Inside each upper arm one piece joins two servos. Datum: shoulder roll axis, arm hanging; y rearward, z up, in mm.

Both cases are 45.2 x 24.7 x 35, axis 10.1 from one end. The roll servo's axis runs fore and aft through the datum, tail down. Its front stays free; its rear face has 2 mm screws 20.5 apart, 8.3 and 32.75 below the axis. The shoulder's fork holds it by a 20 mm disc at each end; the fork's cheeks, rounded to 11 mm about the axis, have their inner faces at y ±21.65. The yaw servo's axis is vertical at y −4, its middle at z −77, horn down, tail rearward, plugs on top; its lower face has two 2 mm screws 20.5 apart, 29 behind its axis. Under it a 6804 bearing (20 x 32 x 7) carries the elbow, whose drum turns at z −105.1.

A cover slides over from above. Its inside radius is 26.7 down to z −52 and at least 33.8 from z −62 on; it needs something to screw to near z −46. A 4.5 mm lead for the arm's servos is tied to the piece's back at z −27.5.

The arm weighs 0.5 kg, carries 0.1 kg, and either servo peaks at 2.7 N m. 60 a year.

The piece has to hold two crossed servos and a bearing within a narrow sleeve, so it is printed, in PETG because the servos run warm. It stands upright on the printer, and its bearing seat is milled to size afterwards.

The roll servo sits in a cradle that grips it from behind, with four screws in its rear face, so its front stays free. The yaw servo stands between two cheeks, 25.2 mm apart, and goes in from behind. There is 10 mm over it for its plugs, and room to lift it off its joint when it comes out. Its two screws stand in slots, so that the joint's collar centres it.

The bearing lies in a housing 39 mm across and takes most of the side load off the servo shaft. Its single row of balls hardly resists tilting, so the shaft still takes part of the bending from the elbow, which can reach 2.7 N m. The housing ends at z −103.6, 1.5 mm above the turning drum.

A ring of 26.5 mm radius, on four spokes, carries the cover and takes its two screws. Cables pass between the spokes.

The part in FreeCAD (millimetres):

```python
"""Upper arm core. Takes the roll servo by its back and the yaw servo between two cheeks"""

import FreeCAD as App
import Part
from FreeCAD import Vector

X = Vector(1, 0, 0)
Y = Vector(0, 1, 0)
Z = Vector(0, 0, 1)
FAR = 250
WALL = 3
PLAY, SOCKET_PLAY, SNUG, LEAD_IN = 0.25, 0.1, 0.05, 0.6  # SOCKET_PLAY prints as a push fit; SNUG only where a cheek or a shell springs to size
PILOT = 2.5  # holes for 2.9 mm screws
LIMB_LEAD_D = 4.5
SADDLE, SADDLE_TUNNEL = (8, LIMB_LEAD_D, 3.6), (3.2, 1.6)  # a printed bridge that a lead is tied on
SERVO_TAIL = 35.1
SERVO_SIDE = 12.35
SERVO_FACE, SERVO_RIDGE, RIDGE_HALF = 16, 17.5, 7  # the ledges that take the screws, and the ridge between them
HORN_D = 20
HORN_FACE = 18.6
FRONT_ROW = 8.3
HORN_ROW = 29
IDLER_ROW = 32.75
CASE_HOLE_Y = 10.25
BUS_SOCKET_Y = 5.2
BUS_SOCKET_SIZE = (4, 10, 5)
BACK_SOCKET, TORQUE_ARM = {-1: (FRONT_ROW, IDLER_ROW)}, {1: (HORN_ROW,)}
SERVO_CLEAR, SERVO_HEAD_ROOM = 2.4, 4.4  # ISO 273 medium holes in a socket
SERVO_SLOT, SERVO_FLOAT = 2.2, 0.3  # the slots in a bearing's housing
SERVO_GRIP, PAD_GRIP = 2.5, 2.6  # under a screw's head in a socket, and in a bearing's housing, where it ends on a whole layer
SOCKET_FACE, SOCKET_MOUTH, SOCKET_SKIRT = 21, 18, 5.5  # a socket's outside, and where its face walls and its side walls begin
SOCKET_SIDE, SOCKET_END = SERVO_SIDE + SOCKET_PLAY, SERVO_TAIL + SOCKET_PLAY
BALL_OUTSIDE, BALL_WIDTH = 32, 7  # 6804 for neck and arms
PRESS = 0.08
SEAT_D = 39
SEAT_SHOULDER_D = 28
SEAT_BACK, SEAT_FLOOR, SEAT_TAIL = SERVO_RIDGE + 0.2, HORN_FACE + 1, (33.5, 14)
HUB_FLANGE_D = 23
SPACER_T = 3
FORK_FACE = HORN_FACE + SPACER_T
FORK_INSIDE = FORK_FACE + SNUG
SHEET = 3
FORK_OUTSIDE = FORK_INSIDE + SHEET
ARM_YAW_DROP = 77
ELBOW_AHEAD = 4
ARM_WALL = 1.8
ARM_COLLAR_R = 28.5
ARM_SCREW_Z = -46
COVER_PLAY = 0.2
COVER_SCREW_ANGLES = (-35, 35)
BULKHEAD_T = 8


def block(x, y, z, r=0, along=Z):
    """A block between three pairs of limits; r rounds its edges along one axis."""
    low, high = zip(*map(sorted, (x, y, z)))
    solid = Part.makeBox(*(b - a for a, b in zip(low, high)), Vector(*low))
    if not r:
        return solid
    edges = [e for e in solid.Edges if abs(e.tangentAt(e.FirstParameter).dot(along)) > 0.99]
    return solid.makeFillet(r, edges)


def both(half):
    return -half, half


def placed(solids, place):
    return [solid.transformed(place.toMatrix()) for solid in solids]


def spot(at, out):
    """A place whose z points out of the work, as a screw's does."""
    return App.Placement(at, App.Rotation(Z, out))


def boss(places, d, bottom, top):
    return [Part.makeCylinder(d / 2, top - bottom, Vector(0, 0, bottom)).transformed(place.toMatrix()) for place in places]


def screw_seats(places, grip, room, d, head):
    """Clearance holes under the heads, and counterbores over them."""
    return boss(places, d, -grip - 0.2, 0.2) + boss(places, head, 0, room)


def prism(outline, way):
    """A polygon, drawn out along a vector."""
    return Part.Face(Part.makePolygon(outline + outline[:1])).extrude(way)


def turned(*points):
    """A body of revolution about z. Each point is (radius, height)."""
    outline = [Vector(0, r, z) for r, z in points]
    return Part.Face(Part.makePolygon(outline + outline[:1])).revolve(Vector(0, 0, 0), Z, 360)


def servo_at(at, horn, tail):
    return App.Placement(at, App.Rotation(tail, horn.cross(tail), horn, "ZXY"))


def case_spots(servo, mount):
    grip = PAD_GRIP if mount is TORQUE_ARM else SERVO_GRIP
    return [servo * spot(Vector(x, y, face * (SERVO_FACE + grip)), Z * face) for face, rows in mount.items() for x in rows for y in both(CASE_HOLE_Y)]


def cover_spots(radius, z):
    """Two screws at the back of a limb cover"""
    return [App.Placement(Vector(0, 0, 0), App.Rotation(Z, angle)) * spot(Vector(0, radius, z), Y) for angle in COVER_SCREW_ANGLES]


def socket_room(servo, mount):
    """The pocket that the servo is pushed into tail first, the way past its horns and its bus plugs, and the screw holes."""
    face, reach = SERVO_FACE + SOCKET_PLAY, FORK_OUTSIDE + 5
    room = [
        block((-SERVO_TAIL, SOCKET_END), both(SOCKET_SIDE), both(face)),
        block((0, SOCKET_END), both(RIDGE_HALF + PLAY), both(SERVO_RIDGE + PLAY)),
    ]
    for k in (1, -1):
        eared = FRONT_ROW in mount.get(k, ())
        mouth = SOCKET_SKIRT if eared else SOCKET_MOUTH
        way_in = [(mouth + LEAD_IN, face), (mouth, face + LEAD_IN), (mouth, reach), (-SERVO_TAIL, reach), (-SERVO_TAIL, face)]
        room.append(prism([Vector(x, -SOCKET_SIDE, k * z) for x, z in way_in], Y * (2 * SOCKET_SIDE)))
        if eared:
            room += boss([spot(Vector(0, 0, 0), Z * k)], HORN_D + 1.2, 0, reach)
            room.append(block((0, FRONT_ROW + WALL), both(SOCKET_SIDE), (k * (SERVO_FACE + SERVO_GRIP), k * reach)))
    room.append(block((FRONT_ROW + WALL, SOCKET_MOUTH), both(BUS_SOCKET_Y + BUS_SOCKET_SIZE[1] / 2 + PLAY), (-reach, 0)))
    return placed(room, servo) + screw_seats(case_spots(servo, mount), SERVO_GRIP, 10, SERVO_CLEAR, SERVO_HEAD_ROOM)


def saddle(place):
    """A bridge with ramped ends for a cable tie, with its x along the lead"""
    (length, width, height), (gap, rise) = SADDLE, SADDLE_TUNNEL
    outline = [(length / 2 + height, 0), (length / 2, height), (-length / 2, height), (-length / 2 - height, 0)]
    bridge = prism([Vector(x, -width / 2, z) for x, z in outline], Y * width)
    bridge = bridge.cut(block(both(gap / 2), both(width), (0, rise)))
    return bridge.transformed(place.toMatrix())


def seat_plate(servo):
    """The bearing's housing, which stands clear of the servo but for two pads under its tail screws."""
    rim, (end, half) = SEAT_FLOOR + BALL_WIDTH, SEAT_TAIL
    plate = boss([App.Placement()], SEAT_D, SEAT_BACK, rim)
    plate.append(block((0, end), both(half), (SEAT_BACK, rim), 3))
    for k in (1, -1):
        plate.append(block((HORN_ROW - WALL, HORN_ROW + WALL), (k * (RIDGE_HALF + PLAY), k * (half - 1)), (SERVO_FACE, SEAT_BACK)))
    return placed(plate, servo)


def seat_bores(servo):
    """The bearing seat with its shoulder and lead-in. The servo centres itself in the collar, so its two screws stand in slots."""
    r, rim = (BALL_OUTSIDE - PRESS) / 2, SEAT_FLOOR + BALL_WIDTH
    bore = turned((0, SERVO_FACE), (SEAT_SHOULDER_D / 2, SERVO_FACE), (SEAT_SHOULDER_D / 2, SEAT_FLOOR), (r, SEAT_FLOOR),
                  (r, rim - LEAD_IN), (r + LEAD_IN, rim), (0, rim))
    bores = placed([bore], servo)
    slot = block(both(SERVO_SLOT / 2 + SERVO_FLOAT), both(SERVO_SLOT / 2), (-PAD_GRIP, 0), 1)
    for place in case_spots(servo, TORQUE_ARM):
        bores += placed([slot], place)
    return bores + boss(case_spots(servo, TORQUE_ARM), SERVO_HEAD_ROOM + 2 * SERVO_FLOAT, 0, rim - SERVO_FACE - PAD_GRIP)


def bulkhead(radius, bottom, top):
    """A ring on four spokes that carries a cover; cables pass between the spokes."""
    parts = [turned((radius - WALL, bottom), (radius - LEAD_IN, bottom), (radius, bottom + LEAD_IN), (radius, top - LEAD_IN), (radius - LEAD_IN, top), (radius - WALL, top))]
    spoke = block(both(3.5), (13.5, radius - 1), (bottom, top))
    for angle in COVER_SCREW_ANGLES:
        parts += [spoke.rotated(Vector(0, 0, 0), Z, a) for a in (angle, 180 + angle)]
    return parts


SHOULDER_ROLL_SERVO = servo_at(Vector(0, 0, 0), -Y, -Z)  # these places are from the shoulder roll axis
ARM_YAW_SERVO = servo_at(Vector(0, -ELBOW_AHEAD, -ARM_YAW_DROP), -Z, Y)
ARM_SPOTS = cover_spots(ARM_COLLAR_R - 0.3, ARM_SCREW_Z)
ARM_TIE = servo_at(Vector(0, SOCKET_FACE, -27.5), Y, -Z)

side, floor, seat = SOCKET_SIDE + WALL, -SOCKET_END, ARM_COLLAR_R - ARM_WALL - COVER_PLAY
room_top, room_bottom, room_front = SERVO_RIDGE + 10 - ARM_YAW_DROP, -ARM_YAW_DROP - SEAT_BACK, -ELBOW_AHEAD - HUB_FLANGE_D / 2 - PLAY
cradle = [(SOCKET_FACE, -SOCKET_SKIRT), (SOCKET_FACE, floor), (-14, floor), (-14, floor + 6), (8, -15), (12, -SOCKET_SKIRT)]

core = block(both(side), (room_front - WALL, SOCKET_FACE), (-ARM_YAW_DROP - SEAT_FLOOR - BALL_WIDTH, floor), 2)
core = core.fuse(prism([Vector(-side, y, z) for y, z in cradle], X * (2 * side))).removeSplitter()
core = core.cut(block(both(SERVO_SIDE + PLAY), (room_front, FAR), (room_bottom, room_top)))
core = core.cut(block(both(FAR), (-6, 14), (room_bottom + 8, room_top - 8), 8, X))
core = core.fuse(bulkhead(seat, ARM_SCREW_Z - BULKHEAD_T / 2, ARM_SCREW_Z + BULKHEAD_T / 2)).removeSplitter()
core = core.cut(block(both(SERVO_SIDE - WALL), (room_front - WALL, SOCKET_FACE), (room_top - 3, floor - WALL), 2, Y))
core = core.fuse(seat_plate(ARM_YAW_SERVO)).removeSplitter()
for room in seat_bores(ARM_YAW_SERVO) + socket_room(SHOULDER_ROLL_SERVO, BACK_SOCKET) + boss(ARM_SPOTS, PILOT, -11, 0):
    core = core.cut(room)
core = core.fuse(saddle(ARM_TIE)).removeSplitter()

result = core
Part.show(result)
```
